The battery and electronics of a cargo cart lie in a bay under its deck. This part closes the bay, and the site's technician takes it off for service. 200 a year.
- Datum: centre of the bay; x lengthwise; z 0 at the top of the frame tubes.
- Opening in the deck plate: 652 x 370 mm, corners R11; the deck is 4 mm thick, and a 2 mm rubber mat lies over both, so the tops must be level.
- Tubes, 25 mm wide, cross the bay at x ±110 and ±327.5. M5 threads at (±110, ±120).
- The cart's load rests on a rack whose pipes pass 118 mm above, so only hands and tools press on this part. It must come out through that gap.
- Light enough for one hand; no projecting handle.

Flat on both sides and level with its surroundings: that leaves a plain plate. It is 4 mm thick like the deck, so the mat shows no step. In 5052 aluminium it weighs about 2.6 kg, where steel would weigh nearly three times as much.

The laser cuts it to 650 x 368 mm with 10 mm corners, which leaves 1 mm all round. It rests on the two middle tubes, and its ends reach 10 mm on to the outer ones. The longest free span is then 195 mm, short enough for hands and tools.

Four M5 screws go into the middle tubes. Their holes are countersunk, so the heads lie flush under the mat.

Two 22 mm finger holes at x ±285 take the place of handles. They lie between the tubes, so fingers can pass through and lift. The laser leaves sharp edges on these holes and on the outline, which can cut the hand that lifts the lid. So both are broken by 0.5 mm on both faces after cutting.

CAD program (FreeCAD, mm):

```python
"""Deck lid. Comes off under the rack, and opens the whole bay"""

import FreeCAD as App
import Part
from FreeCAD import Vector

DECK_T = 4
LID = (650, 368)
LID_R = 10
EDGE_BREAK = 0.5
LID_SCREW_Y = 120
TUBE_X = (-327.5, -110, 110, 327.5)
CLEAR = {3: 3.4, 4: 4.5, 5: 5.5, 6: 6.6, 8: 9}
SUNK_HEAD = {4: 9, 5: 11.2}
BOTH = (-1, 1)
LID_HOLES = [(x, s * LID_SCREW_Y) for x in TUBE_X[1:3] for s in BOTH]


def drilled_plate(length, width, thickness, radius, holes, d):
    plate = Part.makeBox(length, width, thickness, Vector(-length / 2, -width / 2, 0))
    corners = [e for e in plate.Edges if abs(e.CenterOfMass.z - thickness / 2) < 0.01]
    plate = plate.makeFillet(radius, corners)
    return plate.cut([Part.makeCylinder(d / 2, thickness, Vector(x, y, 0)) for x, y in holes])


lid = drilled_plate(*LID, DECK_T, LID_R, [(s * (LID[0] / 2 - 40), 0) for s in BOTH], 22)  # finger holes
rims = [e for e in lid.Edges if abs(e.CenterOfMass.z - DECK_T / 2) > DECK_T / 4]
lid = lid.makeChamfer(EDGE_BREAK, rims)  # outline and finger holes, for bare hands

sink = (SUNK_HEAD[5] - CLEAR[5]) / 2  # 90 degree countersink
screws = []
for x, y in LID_HOLES:
    screws.append(Part.makeCylinder(CLEAR[5] / 2, DECK_T, Vector(x, y, 0)))
    screws.append(Part.makeCone(CLEAR[5] / 2, SUNK_HEAD[5] / 2, sink, Vector(x, y, DECK_T - sink)))
lid = lid.cut(screws)

result = lid
Part.show(result)
```
